This is the long end of a universal joint socket, 6,000 a year, used in oil and damp. It turns a glow plug's hexagon, 7.8 to 8 mm across flats and 7 mm tall, at 30 N m, over a 6.5 x 30 mm terminal, in a well 15 mm wide and 40 mm deep.

Two 1.9 mm balls grip it, pressed inward by a 0.5 mm wire band, 2.03 mm wide and 10.4 mm in free bore. At the other end a 12 mm square block swings on a cross pin, sweeping 7.7 mm from its axis, beside a disc spring that needs 0.2 mm and is pressed down on entry. The pin is 18.8 mm long, with a 5.1 mm knurled neck and 6 mm ends that stay flush. This end swings 40 degrees into a facing fork's 12.2 mm slot, pivoted 6 mm away. Pipes leave 22 mm.

A slim tube has to grow into a fork, so I cold forge one piece of 42CrMo4 with the hexagon punched in, then turn, mill, harden and chrome plate it.

The tube is 12 mm in diameter and plain for 46 mm, so the 19 mm hub stays above the well. Behind the 7.5 mm deep hexagon, a 7.5 mm bore gives the terminal 34.5 mm. The hexagon's corners are 0.4 mm lobes that keep the load on the flats.

The band's groove is 2.1 mm wide and 11.1 mm in diameter, which leaves 0.9 mm of wall at the lobes. Each ball seat is a 2 mm hole narrowing to a 1.6 mm mouth, so the ball stands 0.25 mm proud of its flat and can't fall in.

The fork has a 12.2 mm slot, 8 mm deep from the pin, and round ears 10.6 mm wide that enter the facing slot. Their tips have a lead-in for the disc spring, and their 5 mm holes are countersunk to 6 mm.

CAD program (CadQuery, mm):

```python
"""Socket body."""

import math
import cadquery as cq

BODY_D = 19
EAR_R = 5.3
FLANK_L = 3  # straight flank, from the pin
FLANK_R = 6  # sweep from the flank to the body
EDGE_R = 0.7  # polished rim of the ears
SLOT_W = 12.2
SLOT_R = 2
RAMP_W = 0.6  # lead-in inside the tip of each ear
RAMP = 30
FLOOR = 8  # pin to the floor of the slot
HOLE_D = 5
SEAT_D = 6  # countersink for the pin's ends
SEAT_DEPTH = 1
POINT = 118  # cone of the pin seats
NOSE = 62  # pin to the nose
NOSE_R = 0.9
TUBE_D = 12
HUB_L = 12  # pin to the shoulder
HUB_R = 1.5
SHOULDER_L = 2.5
NECK_R = 3
HEX = 8.1  # for an 8 mm hexagon, ISO 691: 8.03 to 8.15 after plating
HEX_DEPTH = 7.5
HEX_TURN = 15  # the flats with the balls, from X
RELIEF_R = 0.4  # lobes that keep the load off the plug's corners
RELIEF_AT = 4.25
MOUTH_D = 9.6
BORE_D = 7.5  # room for the plug's terminal
BORE_DEPTH = 42
GROOVE_Z = NOSE - 2.6
GROOVE_W = 2.1  # just takes the band, so that a wire always stays within 0.3 of each ball's crown
GROOVE_D = 11.1
GROOVE_R = 0.2
BALL_D = 1.9
BALL_PROUD = 0.25
BALL_HOLE_D = 2  # it ends in a round cup
BALL_MOUTH_D = 1.6  # the ball rests on this narrower mouth
BALL_AT = HEX / 2 - BALL_PROUD + BALL_D / 2
BALL_TURNS = (HEX_TURN, HEX_TURN + 180)


def point_length(d):
    """Length of a seat's cone from its tip to the diameter d."""
    return d / 2 / math.tan(math.radians(POINT / 2))


SEAT_TIP = BODY_D / 2 - SEAT_DEPTH - point_length(SEAT_D)
BALL_CUP_AT = BALL_AT + (math.sqrt(BALL_HOLE_D**2 - BALL_MOUTH_D**2) - math.sqrt(BALL_D**2 - BALL_MOUTH_D**2)) / 2


def drilled(d, tip):
    """A hole along Z that ends in a cone at z = tip and is open above."""
    return (
        cq.Workplane("XZ")
        .polyline([(0, tip), (d / 2, tip + point_length(d)), (d / 2, tip + BODY_D), (0, tip + BODY_D)])
        .close()
        .revolve()
    )


def forked(blank):
    """Cuts the ears, the slot with its lead-in and the countersunk pin holes into a turned body."""
    seat = drilled(SEAT_D, SEAT_TIP)
    side = EAR_R + FLANK_R
    flare_x = side - FLANK_R * math.sqrt(0.5)
    flare_z = FLANK_L + FLANK_R * math.sqrt(0.5)
    outside = (
        cq.Workplane("XZ", origin=(0, BODY_D, 0))
        .moveTo(-EAR_R, 0)
        .threePointArc((0, -EAR_R), (EAR_R, 0))
        .lineTo(EAR_R, FLANK_L)
        .threePointArc((flare_x, flare_z), (side, FLANK_L + FLANK_R))
        .lineTo(side, -BODY_D)
        .lineTo(-side, -BODY_D)
        .lineTo(-side, FLANK_L + FLANK_R)
        .threePointArc((-flare_x, flare_z), (-EAR_R, FLANK_L))
        .close()
        .extrude(2 * BODY_D)
    )
    ears = (
        blank.cut(outside)
        .edges("not |Y")
        .filter(lambda e: e.Center().z < FLANK_L + FLANK_R)
        .fillet(EDGE_R)
    )
    slot = (
        cq.Workplane("XY")
        .box(2 * BODY_D, SLOT_W, BODY_D)
        .edges("|X")
        .fillet(SLOT_R)
        .translate((0, 0, FLOOR - BODY_D / 2))
    )
    ramp_half = SLOT_W / 2 + RAMP_W
    ramp = (
        cq.Workplane("YZ", origin=(-BODY_D, 0, 0))
        .polyline([
            (-ramp_half, -EAR_R),
            (ramp_half, -EAR_R),
            (0, -EAR_R + ramp_half * math.tan(math.radians(90 - RAMP))),
        ])
        .close()
        .extrude(2 * BODY_D)
    )
    pin = cq.Workplane("XZ", origin=(0, BODY_D, 0)).circle(HOLE_D / 2).extrude(2 * BODY_D)
    return (
        ears.cut(slot)
        .cut(ramp)
        .cut(pin)
        .cut(seat.rotate((0, 0, 0), (1, 0, 0), 90))
        .cut(seat.rotate((0, 0, 0), (1, 0, 0), -90))
    )


def hexagon():
    """The six-point opening with its relieved corners."""
    return (
        cq.Workplane("XY", origin=(0, 0, NOSE - HEX_DEPTH))
        .polygon(6, HEX / math.cos(math.radians(30)))
        .extrude(HEX_DEPTH)
        .edges("|Z")
        .fillet(RELIEF_R)  # each corner ends in the round of its lobe
        .polarArray(RELIEF_AT, 0, 360, 6)
        .circle(RELIEF_R)
        .extrude(HEX_DEPTH)
        .rotate((0, 0, 0), (0, 0, 1), HEX_TURN + 30)
    )


def cupped():
    """A ball's seat along Z: the narrow mouth, and the round-ended hole behind it."""
    r = BALL_HOLE_D / 2
    mouth = cq.Workplane("XY").circle(BALL_MOUTH_D / 2).extrude(BALL_CUP_AT)
    return (
        cq.Workplane("XZ")
        .moveTo(0, BALL_CUP_AT - r)
        .threePointArc((r * math.sqrt(0.5), BALL_CUP_AT - r * math.sqrt(0.5)), (r, BALL_CUP_AT))
        .lineTo(r, BALL_CUP_AT + TUBE_D)
        .lineTo(0, BALL_CUP_AT + TUBE_D)
        .close()
        .revolve()
        .union(mouth)
    )


opening, ball_seat = hexagon(), cupped()
hub, neck, nose = (BODY_D / 2, HUB_L), (TUBE_D / 2, HUB_L + SHOULDER_L), (TUBE_D / 2, NOSE)
bottom = NOSE - BORE_DEPTH
half = cq.Sketch().polygon([
    (0, -EAR_R - 1), (BODY_D / 2, -EAR_R - 1), hub, neck, nose,
    (MOUTH_D / 2, NOSE), (BORE_D / 2, NOSE - (MOUTH_D - BORE_D) / 2),
    (BORE_D / 2, bottom), (0, bottom - point_length(BORE_D)), (0, -EAR_R - 1),
])
for corner, radius in ((hub, HUB_R), (neck, NECK_R), (nose, NOSE_R)):
    half = half.reset().vertices(cq.selectors.NearestToPointSelector((*corner, 0))).fillet(radius)
body = cq.Workplane("XZ").placeSketch(half.reset()).revolve(360, (0, 0, 0), (0, 1, 0))

groove = (
    cq.Workplane("XY", origin=(0, 0, GROOVE_Z - GROOVE_W / 2))
    .circle(TUBE_D)
    .circle(GROOVE_D / 2)
    .extrude(GROOVE_W)
    .faces("|Z")
    .edges(cq.selectors.RadiusNthSelector(0))
    .fillet(GROOVE_R)
)
body = body.cut(groove).cut(opening)
for turn in BALL_TURNS:
    body = body.cut(
        ball_seat.rotate((0, 0, 0), (0, 1, 0), 90)
        .rotate((0, 0, 0), (0, 0, 1), turn)
        .translate((0, 0, GROOVE_Z))
    )

result = forked(body)
```
